Dust is caught by a foam pad, 127 x 121 x 6 mm, just ahead of a computer's 120 mm fan. Design the carrier that lets a user pull it out sideways by hand, without tools, and put it back only the right way round. We need 3,000 a year, for rooms of 0 to 40 C.

Datum: x = 0 right, z = 0 up, at the middle of the filter's place; depth is counted forward from the fan plate. The air opening is 115.6 mm across, centred at z = 3. The runners are at z = -62 and 64.4. An end stop is at x = -65. A key hangs from the upper runner down to z = 62.4, from x = 59 to 75, at depths of 5 to 9 mm.

The front wall, 1 mm thick, begins at a depth of 18 mm and has a slot 4.8 wide and 8 high at x = 81, z = 0. The case's cover is at x = 99.

A tray, a grille, a spring and a catch in one piece call for injection moulding, here in ABS with 2 mm walls and 1 degree of draft. The tray measures 130 x 124 x 17.5 mm. Inside it is 126 x 120 mm at the rim, so the pad grips by 1 mm. The floor is rings and spokes with about 8,500 mm2 open.

A 2 mm rib along the top front edge fills the upper runner and passes ahead of the key. Turned over, the tray would ride 2 mm higher and hit the key. Put in grip first with the rib up, though, a plain rib would pass behind the key. The tray would stop over 20 mm short, the cover would still shut, and dust would get by. So the rib has a web at its grip end, 2 mm thick and as high as the rib, that reaches back to 7.5 mm from the rim. The right way round, this clears the key by 1 mm; grip first, it overlaps the key's depth by 2.5 mm and hits it.

The grip is a tongue 23 mm long, 16 wide and 2 thick. Its barb stands 1.1 mm forward; less the 0.3 mm gap, 0.8 mm catches in the wall's slot. With a modulus of 2,200 MPa, a finger near the grip's end frees it with about 8 N. Tray and barb both open toward the rim, so the mould needs no slides.

The model, in CadQuery:

```python
"""Filter frame. A drawer with a ring-and-spoke floor. With its rib down, or grip first, it can't pass the key under the upper runner.
It is drawn lying on its floor: x is the brief's x, y is the brief's z, and z is the depth less 0.2 mm, the floor's gap to the fan plate."""

import cadquery as cq

FAN_S = 120
FILTER_W = 130
FILTER_H = 124
FILTER_D = 17.5
FILTER_WALL = 2
FILTER_RIB = 2
FILTER_WEB = 7.5  # the reach of the rib's web, from the rim
FILTER_FILLET = 0.6
CATCH_L, CATCH_W, BARB_AT, BARB_L, BARB_W, BARB_H = 23, 16, 18, 4, 6, 1.1  # the filter's sprung grip


def around(middle, size):
    return middle - size / 2, middle + size / 2


def block(x, y, z):
    """A plate or a notch between limits."""
    return cq.Workplane("XY", origin=(x[0], y[0], z[0])).box(
        x[1] - x[0], y[1] - y[0], z[1] - z[0], centered=False
    )


def drafted(length, width, depth, top):
    """A block that hangs from the middle of its top and narrows downwards."""
    return (
        cq.Workplane("XY")
        .rect(length, width)
        .extrude(depth, taper=1)
        .rotate((0, 0, 0), (1, 0, 0), 180)
        .translate(top)
    )


end, rim = FILTER_W / 2, (FILTER_D - FILTER_WALL, FILTER_D)

cavity = drafted(
    FILTER_W - 2 * FILTER_WALL, FILTER_H - 2 * FILTER_WALL, FILTER_D - FILTER_WALL, (0, 0, FILTER_D)
)
cavity = cavity.edges("not >Z").fillet(FILTER_FILLET)

frame = (
    drafted(FILTER_W, FILTER_H, FILTER_D, (0, 0, FILTER_D))
    .cut(cavity)
    .union(block((2 - end, end - 2), (FILTER_H / 2 - 1, FILTER_H / 2 + FILTER_RIB), rim))
    # the rib's web, which hits the key if the tray goes in grip first
    .union(
        drafted(
            FILTER_WALL,
            FILTER_RIB + 1,
            FILTER_WEB - FILTER_WALL,
            (end - 2 - FILTER_WALL / 2, (FILTER_H + FILTER_RIB - 1) / 2, rim[0]),
        )
    )
    .union(block((end - 1, end + CATCH_L), around(0, CATCH_W), rim))
    .union(drafted(FILTER_WALL, CATCH_W, 7, (end + CATCH_L - FILTER_WALL / 2, 0, rim[0])))
)

# the inner corners under the rib and at both ends of the grip
for x, y in ((0, FILTER_H / 2), (end, 0), (end + CATCH_L - FILTER_WALL, 0)):
    frame = frame.edges(cq.selectors.NearestToPointSelector((x, y, rim[0]))).fillet(FILTER_FILLET)

# clicks into the front wall; a finger bends the grip aft to free it
barb = (
    cq.Workplane("XZ", origin=(end + BARB_AT, 0, FILTER_D))
    .polyline([(-BARB_L, 0), (0, 0), (0, BARB_H)])
    .close()
    .extrude(BARB_W / 2, both=True)
)
frame = frame.union(barb)

grille = cq.Workplane("XY")
for r in (58, 42, 26):
    grille = grille.union(cq.Workplane("XY").circle(r).circle(r - 14).extrude(FILTER_WALL))
for angle in (0, 45, 90, 135):
    spoke = cq.Workplane("XY").rect(FAN_S, FILTER_WALL).extrude(FILTER_WALL)
    grille = grille.cut(spoke.rotate((0, 0, 0), (0, 0, 1), angle))
grille = grille.edges("|Z").fillet(FILTER_FILLET)

result = frame.cut(grille)
```
